This gear takes the swivel motor's drive to a hollow reducer in a robot's turret. Heights are from the reducer's input face, upward.

- Reducer input: pilot Ø90, 4 mm high, and six M8 threads on Ø128, the first at 30°.
- Pinion: 22 teeth, module 2, 20° pressure angle, centre distance 127 mm, teeth from −2 to 20 mm. It gives 88 N m at peak and turns at up to 3,560 rpm.
- Ball bearing 90 × 115 × 13 in the turret above, from 29 to 42 mm; the gear carries its inner ring.
- A fixed Ø80 cable tube passes through the middle.
- The grease chamber round the gear is 222 mm across.

The arm must return to its points within ±0.1 mm, so backlash counts. We need 1,500 a year.

The centre distance fixes the teeth: 2 × 127/2 − 22 = 105. That gives a step of 4.77 and a tip diameter of 214 mm, 4 mm clear of the chamber's wall. The rim is 18 mm wide, inside the pinion's 22, so small height errors cost no contact.

Above the rim a Ø96 hub ends at 29 mm as the bearing's shoulder, and a Ø90 journal carries on to 42. The bore is Ø82, 1 mm clear of the tube all round. It opens to Ø90 at the bottom for the pilot.

Peak torque here is 88 × 4.77 = 420 N m. Six M8 screws at 25 kN hold 6 × 25 × 0.15 × 64 = 1,440 N m by friction, so no key is needed.

16MnCr5 is turned, hobbed and case-hardened, which leaves hard flanks on a tough core. The seats are ground afterwards, and the flanks honed to take out hardening distortion.

CAD program (CadQuery, mm):

```python
"""Centre gear."""

import math
import cadquery as cq

LEAD = 0.5  # lead-in chamfer of seats and turned edges
TIGHT = 0.01  # on the diameter of a bearing's journal; the bearings' C3 play takes this up
TUBE_D = 80
MODULE = 2
BACKLASH = 0.08
PRESSURE_ANGLE = 20
S_TEETH = (22, 105)
CENTRE_GEAR_Z, CENTRE_GEAR_T, CENTRE_BEARING_Z = 285, 18, 314
BEARINGS = {"6818": (90, 115, 13)}
CLEARANCE = {8: 9}


def journal(bearing):
    return BEARINGS[bearing][0] + TIGHT


def polar(radius, angle):
    return radius * math.cos(math.radians(angle)), radius * math.sin(math.radians(angle))


def half_tooth(module, teeth, radius, backlash=BACKLASH):
    """Half the angle, in degrees, that an involute tooth takes at a radius."""
    pitch, pressure = module * teeth / 2, math.radians(PRESSURE_ANGLE)
    here = math.acos(min(1, pitch * math.cos(pressure) / radius))
    return math.degrees((math.pi * module / 2 - backlash) / (2 * pitch) + math.tan(pressure) - pressure - math.tan(here) + here)


def tip_d(module, teeth):
    return module * (teeth + 2)


def toothed(module, teeth, z0, z1):
    """A toothed bar, a little higher than the blank's tips; a tooth stands on +x."""
    pitch = module * teeth / 2
    root, tip = pitch - 1.25 * module, pitch + 1.1 * module
    radii = (root, (2 * root + tip) / 3, tip)
    halves = [half_tooth(module, teeth, r) for r in radii]
    profile = cq.Workplane("XY", origin=(0, 0, z0))
    for k in range(teeth):
        angle = 360 * k / teeth
        rise = [polar(r, angle - half) for r, half in zip(radii, halves)]
        fall = [polar(r, angle + half) for r, half in zip(radii, halves)][::-1]
        profile = profile.lineTo(*rise[0]) if k else profile.moveTo(*rise[0])
        profile = profile.threePointArc(*rise[1:]).lineTo(*fall[0]).threePointArc(*fall[1:])
    return profile.close().extrude(z1 - z0)


CENTRE_SEAT, CENTRE_PILOT, CENTRE_BORE = CENTRE_BEARING_Z - CENTRE_GEAR_Z, 90, TUBE_D + 2
HEIGHT, PILOT_DEPTH = 42, 5

tip_r = tip_d(MODULE, S_TEETH[1]) / 2
shoulder_r = 96 / 2
journal_r = journal("6818") / 2
pilot_r, bore_r = CENTRE_PILOT / 2, CENTRE_BORE / 2

# The half section, anticlockwise, with a lead-in on every outer corner
blank = (
    cq.Workplane("XZ")
    .polyline([
        (pilot_r + LEAD, 0),
        (tip_r - LEAD, 0),
        (tip_r, LEAD),
        (tip_r, CENTRE_GEAR_T - LEAD),
        (tip_r - LEAD, CENTRE_GEAR_T),
        (shoulder_r, CENTRE_GEAR_T),
        (shoulder_r, CENTRE_SEAT - LEAD),
        (shoulder_r - LEAD, CENTRE_SEAT),
        (journal_r, CENTRE_SEAT),
        (journal_r, HEIGHT - LEAD),
        (journal_r - LEAD, HEIGHT),
        (bore_r + LEAD, HEIGHT),
        (bore_r, HEIGHT - LEAD),
        (bore_r, PILOT_DEPTH + LEAD),
        (bore_r + LEAD, PILOT_DEPTH),
        (pilot_r, PILOT_DEPTH),
        (pilot_r, LEAD),
    ])
    .close()
    .revolve(360, (0, 0, 0), (0, 1, 0))
)

result = (
    blank
    .intersect(toothed(MODULE, S_TEETH[1], -1, HEIGHT + 1))
    # screw holes
    .faces("<Z").workplane(origin=(0, 0, 0))
    .polarArray(64, 30, 360, 6)
    .hole(CLEARANCE[8])
)
```
